This case holds a small brushless motor and closes the gearbox in front of it. Heights are from its rear face; angles are common to all parts.

- Rear shield: 46 mm across, with a 37.96 mm pilot entering 1 mm.
- Stator: 38 mm, bonded in, from 2.2 to 10.2 mm; windings within 35 mm diameter reach 12 mm.
- Front rotor bearing: 12 mm outside, from 9.9 to 13.4 mm, pushed forward by a spring; it slides in.
- Ring gear: 32.96 mm outside, rear face at 14 mm. Two 2 mm dowels on a 29.2 mm circle at 0° and 180° stand 1.5 mm out of it.
- Gear case: 46 mm across, seats at 15 mm.
- On a 42 mm circle: four M2 screws pass through at 45°, 135° and so on; four M2 enter 4.2 mm from behind at ±60° and ±120°; a 2 mm dowel stands 3 mm deep at 15°.
- Ring torque 4.7 N·m, whole drive 5 N·m.
- Housing bore 46.1 mm; 800 a year.

The rotor runs in a narrow air gap, so the stator's seat and the bearing's seat must share an axis. I turn the case from 6061 bar and bore both in one set-up. Aluminium also carries the winding's heat outward.

The outside is 46 mm and the stator bore 38 mm. The 4 mm wall between them holds all the M2 screws and the rear dowel. A shoulder at 10.2 mm stops the stator, and a milled ring-shaped room beyond it leaves the windings 0.5 mm free.

What remains in front is a partition 1.5 mm thick, which separates windings from grease. Two holes in it take the ring gear's dowels: 4.7 / (2 × 0.0146) = 160 N each. The hole's lead-in takes 0.17 mm of the contact and the dowel's chamfer 0.2 mm, which leaves 1.13 mm: 160 / (2 × 1.13) = 71 MPa on the hole's side. They have 0.03 mm of play, so the case slips on.

The bearing slides in a 12.01 mm bore up to a lip of 10.6 mm. A 1 mm deep recess centres the ring gear.

CAD program (CadQuery, mm):

```python
"""Motor case. The front bearing slides in, and the wave washer keeps it against the lip."""

import cadquery as cq
from math import cos, hypot, radians, sin

LEAD = 0.3  # lead-in chamfer
BEARING_FIT = 0.01
PIN_PLAY = 0.03
PITCH = {2: 0.4, 2.5: 0.45, 3: 0.5, 4: 0.7}  # ISO coarse threads
CLEAR = {2: 2.2, 2.5: 2.7, 3: 3.4, 4: 4.5}  # ISO 273 clearance holes
SPOT_ANGLE = 118
HOUSING_FLOOR = 13
CASE_D, CASE_BORE, CASE_PCD = 46, 38, 42
TIE_ANGLES, MOUNT_ANGLES, CLOCK_ANGLE = (45, 135, 225, 315), (60, 120, 240, 300), 15
DOWEL_D, DOWEL_L, REAM_STOCK, REAM_RUN_OUT = 2, 6, 0.2, 0.8  # ISO 2338 m6: each is set with retaining compound at the end of a blind H7 hole, and slips into a reamed socket
CLOCK_IN = 2  # one stands this deep in the housing and takes the drive's reaction
SHIELD_Z = HOUSING_FLOOR
SHIELD_FLANGE = 1
SHIELD_REAR = 0.5
MOTOR_CASE_Z, MOTOR_CASE_L, PARTITION, RING_PILOT, MOUNT_THREAD_L = SHIELD_Z + SHIELD_FLANGE, 15, 1.5, 1, 5.2
STATOR_L = 8
STATOR_Z, END_TURN_ROOM = 16.2, 36
HUB_L = 6
HUB_SHOULDER = 0.4
ROTOR_BEARING = (8, 12, 3.5)  # MR128ZZ
BEARING_HUB_D, BEARING_LIP_D, BEARING_LIP, WAVE_T = 15, 10.6, 0.6, 0.5
REAR_BEARING_Z = SHIELD_Z - SHIELD_REAR + BEARING_LIP + WAVE_T
FRONT_BEARING_Z = REAR_BEARING_Z + ROTOR_BEARING[2] + HUB_L + 2 * HUB_SHOULDER
RING_D = 33
RING_DOWEL_PCD = 29.2


def polar(r, angle):
    return r * cos(radians(angle)), r * sin(radians(angle))


def circle_of(pcd, angles):
    """Points on a pitch circle; a count gives even steps."""
    return [polar(pcd / 2, a) for a in (range(0, 360, 360 // angles) if isinstance(angles, int) else angles)]


def broken(profile):
    """A half section's corners (r, z) or (r, z, chamfer), with the chamfers cut."""
    points = []
    for k, (r, z, *chamfer_size) in enumerate(profile):
        for other in (profile[k - 1], profile[(k + 1) % len(profile)]) if chamfer_size else ():
            share = chamfer_size[0] / hypot(other[0] - r, other[1] - z)
            points.append((r + (other[0] - r) * share, z + (other[1] - z) * share))
        if not chamfer_size:
            points.append((r, z))
    return points


def drilled(points, d, depth):
    """The cutter for holes that go up from the rear face."""
    return cq.Workplane("XY").pushPoints(points).circle(d / 2).extrude(depth)


def tapped(points, d, depth):
    """A blind metric thread, and the core hole that runs on beyond it."""
    return drilled(points, d, depth).union(drilled(points, d - PITCH[d], depth + 3 * PITCH[d]))


def dowel_hole(points, depth):
    """A blind reamed hole; the pin stops where the drilled hole runs on."""
    return drilled(points, DOWEL_D, depth).union(drilled(points, DOWEL_D - REAM_STOCK, depth + REAM_RUN_OUT))


STATOR_SEAT = STATOR_Z + STATOR_L - MOTOR_CASE_Z
FRONT_SEAT = FRONT_BEARING_Z + ROTOR_BEARING[2] - MOTOR_CASE_Z
RING_SEAT, CLOCK_HOLE_L = MOTOR_CASE_L - RING_PILOT, DOWEL_L - CLOCK_IN - SHIELD_FLANGE
MOTOR_CASE_PROFILE = [(CASE_BORE / 2, 0, LEAD), (CASE_D / 2, 0, LEAD), (CASE_D / 2, MOTOR_CASE_L, LEAD), (RING_D / 2, MOTOR_CASE_L, LEAD),
                      (RING_D / 2, RING_SEAT), (BEARING_LIP_D / 2, RING_SEAT), (BEARING_LIP_D / 2, FRONT_SEAT), ((ROTOR_BEARING[1] + BEARING_FIT) / 2, FRONT_SEAT),
                      ((ROTOR_BEARING[1] + BEARING_FIT) / 2, STATOR_SEAT, LEAD), (CASE_BORE / 2, STATOR_SEAT)]

# room for the end turns
end_turns = (
    cq.Workplane("XY", origin=(0, 0, STATOR_SEAT))
    .circle(END_TURN_ROOM / 2)
    .circle(BEARING_HUB_D / 2)
    .extrude(RING_SEAT - PARTITION - STATOR_SEAT)
)

part = (
    cq.Workplane("XZ")
    .polyline(broken(MOTOR_CASE_PROFILE))
    .close()
    .revolve(360, (0, 0, 0), (0, 1, 0))
    .cut(end_turns)
    .cut(drilled(circle_of(CASE_PCD, TIE_ANGLES), CLEAR[2], MOTOR_CASE_L))
    .cut(tapped(circle_of(CASE_PCD, MOUNT_ANGLES), 2, MOUNT_THREAD_L))
    .cut(dowel_hole(circle_of(CASE_PCD, [CLOCK_ANGLE]), CLOCK_HOLE_L))
)

result = (
    part.copyWorkplane(cq.Workplane("XY", origin=(0, 0, RING_SEAT)))
    .pushPoints(circle_of(RING_DOWEL_PCD, 2))
    .cskHole(DOWEL_D + PIN_PLAY, DOWEL_D + 2 * LEAD, SPOT_ANGLE, PARTITION)
)
```
